A guided pneumatic lift needs 100 pistons a year for its 20 mm bore, to push with 188 N, or 250 N at peak pressure, over exactly 75 mm. Starting from the shoulder of the 8 mm piston rod, on which the piston sits, an M6 stud rises 12 mm with its first 2 mm relieved; the end plates' noses are 98 mm apart, each end of travel has a rubber damper 13 mm across and 2 mm thick, and a ring magnet of 19 x 13 x 2 mm must ride at each end of the piston. Separate guide rods take every side load.

Length comes first: 98 − 75 − 2 × 2 = 19 mm. I turn the piston from 6061-T6, which keeps the moving weight down.

Since the guide rods take the side loads, it needs no guide ring. The body is 19.8 mm across and stays 0.1 mm clear of the bore all round, with one O-ring of 2 mm cord in the middle. A groove root of 16.6 mm leaves 1.7 mm for the cord, a squeeze of 15 %, enough to seal without much drag.

At each end a hub of 12.9 mm stands out by 2.5 mm. It centres the ring magnet, which is glued against the body, and because the magnet is only 2 mm thick, the hub takes the blow from the damper and the brittle magnet does not.

The M6 thread runs right through, so about 10 mm of the stud engages. It would also let air leak from one side of the piston to the other, so the stud goes in with thread locker, which seals the thread and keeps the piston from working loose. The two ends are alike, and the piston cannot be fitted the wrong way round.

CAD program (CadQuery, mm):

```python
"""Lift piston."""

import cadquery as cq

RING_GROOVE = {1: 1.3, 1.5: 2, 2: 2.5}  # groove widths for O-ring cords
LIFT_H = 110
LIFT_STROKE = 75
LIFT_BORE = 20
LIFT_SPIGOT_L = 6
DAMPER_T = 2
RING_MAGNET = (19, 13, 2)
LIFT_PISTON_L = LIFT_H - LIFT_STROKE - 2 * (LIFT_SPIGOT_L + DAMPER_T)
SMALL_PISTON_D, SMALL_PISTON_ROOT, MAGNET_HUB_D, MAGNET_HUB_L = LIFT_BORE - 0.2, 16.6, RING_MAGNET[1] - 0.1, 2.5


def spun(profile, bore=0):
    """Revolves an outer profile of (radius, z) about z."""
    points = [(bore / 2, profile[0][1]), *profile, (bore / 2, profile[-1][1])]
    return cq.Workplane("XZ").polyline(points).close().revolve(360, (0, 0), (0, 1))


def groove(root, width, z):
    return cq.Workplane("XZ").center(root / 2 + 2.5, z).rect(5, width).revolve(360, (-root / 2 - 2.5, 0), (-root / 2 - 2.5, 1))


def chamfered(d, z, lead):
    """The profile of a cylinder with a lead-in at each end."""
    return [(d / 2 - lead, z[0]), (d / 2, z[0] + lead), (d / 2, z[1] - lead), (d / 2 - lead, z[1])]


def lift_piston_profile():
    hub = chamfered(MAGNET_HUB_D, (0, LIFT_PISTON_L), 0.3)
    lands = (MAGNET_HUB_L, LIFT_PISTON_L - MAGNET_HUB_L)
    return [*hub[:2], (MAGNET_HUB_D / 2, lands[0]), *chamfered(SMALL_PISTON_D, lands, 0.3), (MAGNET_HUB_D / 2, lands[1]), *hub[2:]]


result = spun(lift_piston_profile(), 6).cut(groove(SMALL_PISTON_ROOT, RING_GROOVE[2], LIFT_PISTON_L / 2))
```
